Drivers replace this digging point on site, so 150 a year are needed for new grabs, and spares besides. It slides onto a steel nose 48 mm wide. From the nose's end, the nose is 22 mm thick for 20 mm, then one face slopes until it is 43 mm thick at 83 mm; the other face is straight. A 10 mm spring pin, 65 mm long, crosses the nose 42 mm from its end and 15 mm from the straight face. The holder's shoulders begin 73 mm from the end. Opposing points pass 120 mm to either side, so keep within 90 mm of width. A stone can push the cutting edge with 33 kN, square to the nose's straight face. The point works in wet, abrasive soil.

The nose should take the load, and the pin should only stop the tip from falling off. The socket therefore has 0.3 mm of play all round, and its mouth ends 3 mm short of the shoulders. The pin's hole is 13 mm wide and set 1.25 mm toward the edge. Pushed home, the tip bears on the nose with the pin still free; pulled, it catches the pin after 0.55 mm.

The tip is 68 mm wide and 160 mm long, with about 90 mm of solid metal beyond the nose to wear away. It tapers to an 8 mm edge. At 33 kN the wedge's worst section, some 20 mm from the edge, sees about 230 MPa.

It is investment cast in 42CrMo4, which forms the blind socket without milling, then drilled and hardened through to 48 HRC. The side walls round the socket are 9.7 mm.

CAD program (OpenSCAD, mm):

```openscad
// Tooth tip, drawn edge down (toward -y): the nose's end lies at y = -210, its straight face at x = 528 and the middle of its width at z = 0.

$fn = 96;
eps = 0.01;

PIVOT_Z = 300;
NOSE_W = 48;
TIP_W = 68;
TIP_PLAY = 0.3;
TIP_MOUTH = -140;
TIP_PIN_AT = [513, -168];
TIP_HOLE = 13;
TIP_HOLE_AT = [TIP_PIN_AT[0], TIP_PIN_AT[1] - 1.25]; // wide and set low, so that the nose takes the load and the pin only keeps the tip on
NOSE_ROOT = -127;
NOSE = [[485, NOSE_ROOT], [506, -190], [506, -210], [528, -210], [528, NOSE_ROOT]]; // a wedge that ends in parallel flats

SOCKET_R = 2 * TIP_PLAY;
TIP_CHAMFER = 3;
TIP_OUTLINE = [
    [476, TIP_MOUTH], [492, -205], [524, -PIVOT_Z],
    [532, -PIVOT_Z], [539, -205], [541, TIP_MOUTH]
];

// Moves the end p of the side q-p outward along that side, by d in y.
function extend(p, q, d) = p + (p - q) * d / abs(p[1] - q[1]);

// A union of convex blocks with rounded edges. Their left walls are tangents
// to the fillet in the inner corner, where the wedge meets the flat.
module tip_socket() {
    inset = SOCKET_R - TIP_PLAY;
    slant = atan((NOSE[1][0] - NOSE[0][0]) / (NOSE[0][1] - NOSE[1][1]));
    centre = NOSE[1] - (SOCKET_R + TIP_PLAY) * [1, tan(slant / 2)];
    right = NOSE[3][0] - inset;
    bottom = NOSE[3][1] + inset;
    top = NOSE_ROOT - inset;
    z = NOSE_W / 2 - inset;

    function wall_x(y, a) =
        centre[0] + (2 * SOCKET_R - (y - centre[1]) * sin(a)) / cos(a);

    for (a = [0, slant / 2, slant])
        hull()
            for (p = [
                [wall_x(top, a), top],
                [wall_x(bottom, a), bottom],
                [right, bottom],
                [right, top]
            ], side = [-1, 1])
                translate([p[0], p[1], side * z])
                    sphere(r = SOCKET_R, $fn = 48);
}

// The chamfers run along the sides and out through the mouth and the edge.
module tip_casting() {
    p = TIP_OUTLINE;
    c = TIP_CHAMFER;

    difference() {
        hull() {
            linear_extrude(height = TIP_W - 2 * c, center = true)
                polygon(p);
            linear_extrude(height = TIP_W, center = true)
                offset(delta = -c)
                    polygon([
                        extend(p[0], p[1], c), p[1], extend(p[2], p[1], c),
                        extend(p[3], p[4], c), p[4], extend(p[5], p[4], c)
                    ]);
        }
        tip_socket();
    }
}

module tip() {
    difference() {
        tip_casting();
        translate([TIP_HOLE_AT[0], TIP_HOLE_AT[1], 0])
            cylinder(d = TIP_HOLE, h = TIP_W + 2 * eps, center = true);
    }
}

tip();
```
